This is the floor of a wooden box that holds four full bottles. Four walls are glued up round it, and they leave a 191 mm square between them. Each has a groove 5 mm deep along its inner face, from 4.5 to 9 mm above the wall's lower edge. The felt under the bottles lies level with the groove's upper edge, and a cloth is glued underneath, level with the walls' lower edges. When the box is lifted, the floor may carry 270 N. The box lives in heated rooms that are dry in winter and damp in summer; we make 200 a year.

The floor is held on all four sides, so it must not swell: a solid board this wide would move over 1 mm with the seasons and push the corners apart. Plywood stays put, and felt and cloth will hide all but specks of it in the cells' corners, where a mahogany face matches the walls.

It is 9 mm thick, which fills the space from the felt down to the cloth. A rebate routed round the underside leaves a tongue 4.3 mm thick and 200.8 mm square. That gives the glue 0.2 mm in the groove's height and 0.1 mm at its bottom. The lower part is 190.8 mm square and fits between the walls.

Taken as a beam held at two sides only, the panel sees 270 x 191 / 8 over 191 x 9² / 6, or 2.5 MPa. The tongue carries about 0.35 N per mm of edge. Both are small for plywood.

CAD program (FreeCAD, mm):

```python
"""Bottom."""

import FreeCAD as App
import Part
from FreeCAD import Vector

WIDTH = 220
VENEER = 1.5
WALL = 13
BOTTOM_T, TONGUE, GROOVE = 9, 4.5, 5
FIT = 0.1  # glue line
CORE = WIDTH - 2 * VENEER
INSIDE = CORE - 2 * WALL

body_w = INSIDE - 2 * FIT
tongue_w = INSIDE + 2 * (GROOVE - FIT)
tongue_t = TONGUE - 2 * FIT

body = Part.makeBox(body_w, body_w, BOTTOM_T, Vector(-body_w / 2, -body_w / 2, 0))
tongue = Part.makeBox(
    tongue_w,
    tongue_w,
    tongue_t,
    Vector(-tongue_w / 2, -tongue_w / 2, BOTTOM_T - tongue_t),
)
panel = body.fuse(tongue).removeSplitter()

result = panel
Part.show(result)
```
